The bottom plate of a vacuum gripper joins its suction cup to pump, vent valve and pressure sensor, and carries them all. With x and y counted from the centre of its upper face, which lies at z = -102, the three units screw in from above with M5 stubs 5 mm long at x = -10, 10 and 23, and four M3 standoffs for a board stand at x = 1 and 22, y = ±13.5. The plate closes an 83 mm wide body, whose M3 threads lie at x ±33, y ±9. Below, on the axis, comes a nipple with an M8 x 1 thread, 9.5 mm long, sealed by a 9 x 1.5 mm O-ring. Users may add hoses for up to four more cups from the sides. It works at 0.8 bar below the room's pressure, carries up to 100 N at the cup, and is needed 3,000 times a year.

Drilled passages replace hoses and their joints, so there is less to leak. The plate is milled from 6061-T6, 13 mm thick.

One 4.2 mm duct, drilled in from the edge 4.8 mm below the top, crosses all three M5 ports and the cup's thread. An M5 set screw shuts its mouth.

The nipple's thread hole is 13 mm deep and would break through the plate, so a 22 mm boss adds 3 mm below. Its 1.2 mm recess squeezes the O-ring by 20 %.

Two cross holes, 9 mm down, meet the feet of the pump's and the valve's ports. They end in four M3 threads for further cups, on straight fronts 36 mm from the axis where a screw head can seal. A step at 30 mm lies above them.

The four fixing screws enter from below in 6 mm counterbores, so the whole unit drops out for service.

The model, in OpenSCAD:

```openscad
// Manifold. Its upper face lies at z = -102, not at 0; x and y count from its centre.

$fn = 96;
eps = 0.01;

CLEARANCE_3 = 3.4;

GRIPPER_R = 41.5;
GRIPPER_BOTTOM = -102;

MANIFOLD_T = 13;
MANIFOLD_EDGE = 3.5;
MANIFOLD_SCREW = [33, 9];
MANIFOLD_COUNTERBORE = 6;
MANIFOLD_DUCT = -106.8;
MANIFOLD_PORTS = [-10, 10, 23];
MANIFOLD_PORT_DEPTH = 7;
MANIFOLD_BOSS = 3;
MANIFOLD_BOSS_R = 11;
MANIFOLD_GLAND = [12, 1.2];
MANIFOLD_CUP_THREAD = 11;

// the manifold's two straight steps on each side, at y = ±30 and ±36
LEDGE_UPPER = 30;
LEDGE_LOWER = 36;
LEDGE_STEP = 5;
LEDGE_PORT_Z = -111;
LEDGE_PORT_THREAD = 7;

GRIPPER_POSTS = [[1, 13.5], [1, -13.5], [22, 13.5], [22, -13.5]];
NIPPLE_THREAD = 8;

POST_THREAD = 6;
MANIFOLD_FOOT = GRIPPER_BOTTOM - MANIFOLD_T;
CUP_PORT = MANIFOLD_FOOT - MANIFOLD_BOSS;
MANIFOLD_SEAT = GRIPPER_BOTTOM - 6;

function pitch(d) = lookup(d, [[2, 0.4], [2.5, 0.45], [3, 0.5], [4, 0.7], [5, 0.8], [6, 1], [8, 1.25]]);

module corners(x, y, z) {
    for (i = [-1, 1], j = [-1, 1])
        translate([i * x, j * y, z]) children();
}

// A hole down from the origin.
module drilled(d, depth) {
    translate([0, 0, -depth]) cylinder(d = d, h = depth + eps);
}

// A blind thread, drilled three pitches deeper.
module tapped(d, depth) {
    drilled(d, depth);
    drilled(d - pitch(d), depth + 3 * pitch(d));
}

module manifold_profile() {
    polygon([
        [0, GRIPPER_BOTTOM],
        [0, CUP_PORT],
        [MANIFOLD_BOSS_R - 0.5, CUP_PORT],
        [MANIFOLD_BOSS_R, CUP_PORT + 0.5],
        [MANIFOLD_BOSS_R, MANIFOLD_FOOT],
        [GRIPPER_R - MANIFOLD_EDGE, MANIFOLD_FOOT],
        [GRIPPER_R, MANIFOLD_FOOT + MANIFOLD_EDGE],
        [GRIPPER_R, GRIPPER_BOTTOM - 0.5],
        [GRIPPER_R - 0.5, GRIPPER_BOTTOM]
    ]);
}

// For hoses to up to four further cups. They open into the pump's and the valve's bores, and screws with sealant shut them.
module side_ports(turns = [0, 180]) {
    for (turn = turns, i = [0, 1])
        rotate([0, 0, turn])
            translate([MANIFOLD_PORTS[i], -LEDGE_LOWER, LEDGE_PORT_Z])
                rotate([90, 0, 0]) children();
}

module ledge(front, depth) {
    for (turn = [90, 270])
        rotate([0, 0, turn])
            translate([front, -GRIPPER_R - 1, GRIPPER_BOTTOM - depth])
                cube([GRIPPER_R, 2 * GRIPPER_R + 2, depth + eps]);
}

difference() {
    rotate_extrude($fn = 192) manifold_profile();

    ledge(LEDGE_UPPER, LEDGE_STEP);
    ledge(LEDGE_LOWER, MANIFOLD_T + eps);

    corners(MANIFOLD_SCREW[0], MANIFOLD_SCREW[1], GRIPPER_BOTTOM)
        drilled(CLEARANCE_3, MANIFOLD_T + eps);
    corners(MANIFOLD_SCREW[0], MANIFOLD_SCREW[1], MANIFOLD_FOOT)
        rotate([180, 0, 0]) drilled(MANIFOLD_COUNTERBORE, MANIFOLD_SEAT - MANIFOLD_FOOT);

    for (p = GRIPPER_POSTS)
        translate([p[0], p[1], GRIPPER_BOTTOM]) tapped(3, POST_THREAD + 1);

    side_ports() drilled(3, LEDGE_PORT_THREAD);
    side_ports([0]) drilled(3 - pitch(3), 2 * LEDGE_LOWER + eps);

    // air duct from the cup to pump, vent valve and pressure sensor
    translate([GRIPPER_R, 0, MANIFOLD_DUCT]) rotate([0, 90, 0]) {
        drilled(4.2, GRIPPER_R - MANIFOLD_PORTS[0]);
        drilled(5, 7);
    }
    for (x = MANIFOLD_PORTS)
        translate([x, 0, GRIPPER_BOTTOM]) tapped(5, MANIFOLD_PORT_DEPTH);

    translate([0, 0, CUP_PORT]) rotate([180, 0, 0]) {
        drilled(MANIFOLD_GLAND[0], MANIFOLD_GLAND[1]);
        drilled(NIPPLE_THREAD, MANIFOLD_CUP_THREAD);
        drilled(NIPPLE_THREAD - 1, MANIFOLD_CUP_THREAD + 2);
    }
}
```
